The plunger locks the angle of a hand-set pivot. Pushed in by 3 mm it must free the pivot; released, it must lock again. Datum: the inner face of the barrel's end wall, inward negative.

The wall is 4 mm thick, with an 8 mm centre hole and ten 2.57 mm lock holes on a 13 mm circle. Two 2.5 × 8 mm dowels, held by this part, enter opposite holes by 2.5 mm. Inside, the barrel's bore is 18 mm. The turning spool has an open slot 8.5 mm wide with its floor at −8.5 mm, and it drives the plunger with up to 7.2 Nm.

A spring of 5.6 mm diameter stands on that floor and needs 12 mm of length at rest. Outside, a button rests on the plunger's end at +15.2 mm. Its two opposed fingers are 7.34 mm apart and hook on by 1.2 mm rims, whose catching edges lie at +8.4 mm.

It works wet, but greased. 20,000 a year.

Torque has to pass from slot to pins while the part still slides. A blade with two flats, 8.45 mm wide, fits the slot, and its 17.94 mm round edges run in the barrel's bore. Being 5.5 mm long, it rests on the end wall and stops on the slot's floor after exactly 3 mm.

The dowels are pressed into 2.48 mm reamed holes, flush with the blade's back, so 2.5 mm stands out. Each takes 7200 / 13 = 554 N.

A 7.94 mm stem runs in the wall's hole. Together with the blade it guides the plunger over at least 9 mm, which limits tilting under an off-centre thumb. A cup 6 mm wide and 9 mm deep gives the spring its length inside blade and stem.

Behind a small barb the stem has a groove for the button's rims, with 0.2 mm of play. I turn the part from stainless 303, then mill the flats and drill cup and pin holes in one clamping.

The model, in OpenSCAD:

```openscad
// Lock plunger, measured from the back of its blade, z pointing outward. At rest the end wall's inner face is at z = 5.5.

$fn = 96;
eps = 0.01;

PRESS = 3;  // button stroke

// the blade runs in the barrel's bore and the spool's slot, the stem in the end wall
BORE = 18;
DRIVE_W = 8.5;
GUIDE_D = 8;
WALL_T = 4;

BLADE_D = BORE - 0.06;
BLADE_W = DRIVE_W - 0.05;
BLADE_L = 5.5;
LEAD_IN = 0.4;
SHAFT_D = GUIDE_D - 0.06;

CUP_D = 6;
CUP_DEPTH = 9;
PIN_D = 2.5;
PIN_CIRCLE = (BORE + GUIDE_D) / 2;
PIN_SEAT = PIN_D - 0.02;
BARB = 0.3;
EYE_RIM = 1.2;

// with the piece on its stop, the room behind a catch and over it
BARB_PLAY = 0.2;
BARB_CLEAR = 0.1;

BUTTON_FINGER_L = 8;
PLUNGER_L = BLADE_L + WALL_T + PRESS + 0.2 + BUTTON_FINGER_L;
STEM_END_D = SHAFT_D - 2 * (BARB + BARB_CLEAR);
STEM_BARB_AT = PLUNGER_L - BUTTON_FINGER_L + EYE_RIM + BARB_PLAY;
STEM_BARB_W = 0.6;

PLUNGER = [
    [STEM_END_D / 2 - 0.3, PLUNGER_L],
    [STEM_END_D / 2, PLUNGER_L - 1],
    [STEM_END_D / 2, STEM_BARB_AT + STEM_BARB_W + (BARB + BARB_CLEAR) / tan(30)],
    [SHAFT_D / 2, STEM_BARB_AT + STEM_BARB_W],
    [SHAFT_D / 2, BLADE_L],
    [BLADE_D / 2 - 0.3, BLADE_L],
    [BLADE_D / 2, BLADE_L - 0.3],
    [BLADE_D / 2, LEAD_IN],
    [BLADE_D / 2 - LEAD_IN, 0]
];

groove_d = STEM_END_D;
groove_from = STEM_BARB_AT - EYE_RIM - 2 * BARB_PLAY;
groove_to = STEM_BARB_AT;

module plunger() {
    rotate_extrude()
        polygon(concat([[0, 0], [0, PLUNGER_L]], PLUNGER));
}

// behind the barb, for the button's fingers
module groove() {
    translate([0, 0, groove_from])
        linear_extrude(groove_to - groove_from)
            difference() {
                circle(d = groove_d + 2);
                circle(d = groove_d);
            }
}

// two flats make the blade
module flats() {
    rotate([90, 0, 0])
        linear_extrude(BORE, center = true)
            polygon([
                [-BLADE_W / 2 + LEAD_IN, 0],
                [BLADE_W / 2 - LEAD_IN, 0],
                [BLADE_W / 2, LEAD_IN],
                [BLADE_W / 2, PLUNGER_L + 1],
                [-BLADE_W / 2, PLUNGER_L + 1],
                [-BLADE_W / 2, LEAD_IN]
            ]);
}

module cup() {
    translate([0, 0, -eps])
        cylinder(d = CUP_D, h = CUP_DEPTH + eps);
}

module pin_seats() {
    for (side = [1, -1])
        translate([0, side * PIN_CIRCLE / 2, -eps])
            cylinder(d = PIN_SEAT, h = BLADE_L + 2 * eps);
}

difference() {
    intersection() {
        plunger();
        flats();
    }
    groove();
    cup();
    pin_seats();
}
```
